Design the tread for the driven wheels of a 2.7 kg household robot. It runs on tiles, wood and carpet, sometimes over wet floor, and climbs bevelled door strips.

The rim is ABS, 15 mm wide. It measures 58 mm in diameter over the first 3 mm from its inboard face, then tapers to 57.7 mm at the other edge. The axle runs 34 mm above the floor. The wheel well leaves a radius of 35.8 mm and a width of 18 mm.

Each wheel carries about 10 N and drives with 0.3 N m, briefly 0.9 N m. The tread must not creep round the rim or mark floors. Two go on each robot, 400,000 a year in all.

At a 34 mm radius, 0.3 N m is 8.8 N of pull at the floor, and the peak would be 26 N if the tread were caught. A loose ring could creep under that, so the tyre is TPE moulded directly over the ABS rim.

The rubber is 5 mm thick, from the 29 mm rim radius to 34 mm, and covers the full 15 mm width. Its edges are rounded by 1 mm.

For carpet and door strips, each half of the tread has 20 cross slots, 2.2 mm wide and 1.8 mm deep. The two rows are staggered by half a pitch, so a block on one side meets the floor beside a gap on the other. A groove 1 mm wide and 0.3 mm deep parts the rows, and the mould's parting line runs there. Four shallow rings, 0.5 mm wide and 0.3 mm deep, give extra edges on wet tiles. The cross slots run out at the tyre's edges, so they draw straight from the mould, and the groove and rings are shallow enough for the soft material to strip.

The mould sets the depth of the middle groove. Each half of the mould forms its side of the groove with a ridge, and the blocks behind it must pass under that ridge as the mould opens. A groove 1.2 mm deep would squeeze 5 mm of rubber, backed by the rigid rim, by 24%, and could tear the blocks or hold the tyre in the mould. At 0.3 mm, like the rings, the squeeze is 6%.

The model, in build123d:

```python
"""Tyre, with the axle as z, pointing outboard. The rim's inboard face lies at z = -16 and its outboard face at z = -1."""

import functools
import math
from build123d import *

SIDES = (1, -1)  # left, right
DRAFT = 0.55
WHEEL_R = 34
WHEEL_X = 106.5
WHEEL_WIDE = 15
RIM_R = 29
TREADS = 20
SIPES = (2.7, 4.9)
ARM_X = 115


def polygon(points, r=0):
    """A sketch through (x, y) or (x, y, radius) corners."""
    corners, edges, ends = [Vector(*p[:2]) for p in points], [], []
    for k, (p, here) in enumerate(zip(points, corners)):
        radius = p[2] if len(p) > 2 else r
        a, b = ((corners[(k + i) % len(corners)] - here).normalized() for i in (-1, 1))
        half = math.radians(a.get_angle(b)) / 2
        reach = radius / math.tan(half)
        ends.append((here + a * reach, here + (a + b).normalized() * (radius / math.sin(half) - radius) if radius else None, here + b * reach))
    for (start, middle, end), following in zip(ends, ends[1:] + ends[:1]):
        if middle is not None:
            edges.append(Edge.make_three_point_arc(start, middle, end))
        if (following[0] - end).length > 1e-6:
            edges.append(Edge.make_line(end, following[0]))
    return Face(Wire(edges))


def rect(x0, x1, y0, y1, r=0, grow=0):
    (x0, x1), (y0, y1) = sorted((x0, x1)), sorted((y0, y1))
    return polygon([(x0 - grow, y0 - grow), (x1 + grow, y0 - grow), (x1 + grow, y1 + grow), (x0 - grow, y1 + grow)], r)


def disc(d, x=0, y=0):
    return Face(Wire.make_circle(d / 2, Plane((x, y, 0))))


def prism(sketch, start, end, draft=DRAFT, along="z", on=Location()):
    """The sketch drawn out from start to end, narrowing by the draft. Along x it is drawn in (y, z), along y in (x, z)."""
    if along == "y":
        start, end = -start, -end
    solid = Solid.extrude(Pos(0, 0, start) * sketch, (0, 0, end - start))
    if draft:
        sides = [f for f in solid.faces() if abs(f.normal_at().Z) < 0.01]
        solid = solid.draft(sides, Plane((0, 0, start), z_dir=(0, 0, end - start)), draft)
    return on * {"x": Plane.YZ, "y": Plane.XZ, "z": Plane.XY}[along].location * solid


def turned(points, r=0, arc=360):
    """A profile of (radius, z) revolved about z."""
    return Solid.revolve(Plane.XZ * polygon(points, r), arc, Axis.Z)


def cut(*tools):
    add(list(tools), mode=Mode.SUBTRACT)


WHEEL_FACES = (WHEEL_X - WHEEL_WIDE / 2 - ARM_X, WHEEL_X + WHEEL_WIDE / 2 - ARM_X)


@functools.cache
def make_tyre():
    back, front = WHEEL_FACES
    middle, pitch = (back + front) / 2, 360 / TREADS
    with BuildPart() as tyre:
        add(turned([(RIM_R, back), (WHEEL_R, back, 1), (WHEEL_R, front, 1), (RIM_R - 0.15, front), (RIM_R, -13)]))
        cut(prism(disc(2 * WHEEL_R + 2) - disc(2 * WHEEL_R - 0.6), middle - 0.5, middle + 0.5, 0))  # the mould parts here; as shallow as the rings, so that it strips
        cut(*[prism(disc(2 * WHEEL_R + 2) - disc(2 * WHEEL_R - 0.6), middle + s * z - 0.25, middle + s * z + 0.25, 0) for s in SIDES for z in SIPES])
        cut(*[prism(rect(WHEEL_R - 1.8, WHEEL_R + 1, -1.1, 1.1), z, middle, 0, on=Rot(0, 0, (k + turn) * pitch)) for z, turn in ((back, 0), (front, 0.5)) for k in range(TREADS)])
    return tyre.part


result = make_tyre()
```
